Needed: the motor pinion for the slewing drive of a palletizing robot, 500 a year.

Take the motor's mounting face as zero and measure downward along the shaft. The shaft is Ø28 with an 8 mm key. It has a Ø35 shoulder at 3 and ends at 30, with an M8 thread in its end. The shoulder lies in a Ø52 hole in the motor's pilot, which stands out to 5; the shaft's seal fills this hole down to 2.

The mating gear has 108 teeth, module 3, 20° pressure angle, and lies between 61 and 85. Its axis is 198 mm away. It is nitrided, and both gears run in oil. The pinion hangs into a blind bore of Ø92, with its floor at 93.

The motor gives 20 N m rated and 55 N m peak, turns at up to 3,870 rpm, and reverses at every cycle. The shop hobs teeth but cannot grind them. The pinion must come off the shaft for motor changes.

Centre distance and module leave no choice of teeth: 2 × 198 / 3 − 108 = 24, on a pitch diameter of 72. Peak tooth force is 55 / 0.036 = 1,530 N, at a pitch-line speed of 14.6 m/s. Flank wear matters more than root strength.

The pinion is turned from quenched and tempered 42CrMo4, broached, finish-hobbed and then nitrided. Nitriding stays below the tempering heat, so the teeth move little and need no grinding. The bore is ground last, true to the teeth.

The teeth are 28 wide and overlap the gear by 2 at each end, so axial tolerances cost no contact. Above them a Ø48 hub reaches up to the shaft's shoulder. The Ø28 bore ends at 36, beyond the shaft's end, so a washer and M8 screw pull the hub against the shoulder. Both sit inside a Ø38 counterbore, which still leaves 13 mm under the teeth.

The model, in CadQuery:

```python
"""Waist pinion. Z = 0 is the motor's mounting face and Z points up, so depths down the shaft are negative.

GEAR_Y and WAIST_MOTOR_Y are heights over the underside of the robot's base: the gear's lower face and the motor's mounting face.
"""

import math
import cadquery as cq

MOTOR_SHAFT = 28
MOTOR_KEY = 8
MODULE = 3
PINION_TEETH = 24
BACKLASH = 0.06
WAIST_MOTOR_Y = 430
GEAR_Y = 345
GEAR_WIDTH = 24


def polar(radius, angle):
    return radius * math.cos(math.radians(angle)), radius * math.sin(math.radians(angle))


def gear_profile(teeth):
    """Involute teeth, 20 degrees, one of them on X."""
    pitch = MODULE * teeth / 2
    base, root, tip = pitch * math.cos(math.radians(20)), pitch - 1.25 * MODULE, pitch + MODULE

    def half(r):
        roll = math.acos(min(base / r, 1))
        return math.degrees((math.pi * MODULE / 2 - BACKLASH) / 2 / pitch + math.tan(math.radians(20)) - math.radians(20) - math.tan(roll) + roll)

    middle = 0.6 * base + 0.4 * tip
    profile = cq.Workplane("XY").moveTo(*polar(root, -half(base)))
    for turn in (360 * k / teeth for k in range(teeth)):
        profile = (
            profile.lineTo(*polar(base, turn - half(base)))
            .threePointArc(polar(middle, turn - half(middle)), polar(tip, turn - half(tip)))
            .lineTo(*polar(tip, turn + half(tip)))
            .threePointArc(polar(middle, turn + half(middle)), polar(base, turn + half(base)))
            .lineTo(*polar(root, turn + half(base)))
            .lineTo(*polar(root, turn + 360 / teeth - half(base)))
        )
    return profile.close()


SHAFT_SHOULDER = -3
PINION_FROM, PINION_TO, PINION_FLOOR = GEAR_Y - 2 - WAIST_MOTOR_Y, GEAR_Y + GEAR_WIDTH + 2 - WAIST_MOTOR_Y, -36
CHAMFER = 0.5

tip_r = MODULE * (PINION_TEETH + 2) / 2
hub_r = 48 / 2
recess_r = 38 / 2
bore_r = MOTOR_SHAFT / 2
key_top = bore_r + 0.4 * MOTOR_KEY  # drawn 3.2 deep; broach it 3.3 deep, to DIN 6885

# Half section (radius, z), with each edge that stands out chamfered
blank = (
    cq.Workplane("XZ")
    .polyline([
        (tip_r - CHAMFER, PINION_FROM),
        (tip_r, PINION_FROM + CHAMFER),
        (tip_r, PINION_TO - CHAMFER),
        (tip_r - CHAMFER, PINION_TO),
        (hub_r, PINION_TO),
        (hub_r, SHAFT_SHOULDER - CHAMFER),
        (hub_r - CHAMFER, SHAFT_SHOULDER),
        (bore_r + CHAMFER, SHAFT_SHOULDER),
        (bore_r, SHAFT_SHOULDER - CHAMFER),
        (bore_r, PINION_FLOOR + CHAMFER),
        (bore_r + CHAMFER, PINION_FLOOR),
        (recess_r, PINION_FLOOR),
        (recess_r, PINION_FROM + CHAMFER),
        (recess_r + CHAMFER, PINION_FROM),
    ])
    .close()
    .revolve(360, (0, 0, 0), (0, 1, 0))
)

keyway = cq.Workplane("XY", origin=(0, 0, PINION_FLOOR)).box(
    key_top, MOTOR_KEY, -PINION_FLOOR, centered=(False, True, False)
)

result = blank.intersect(gear_profile(PINION_TEETH).extrude(100, both=True)).cut(keyway)
```
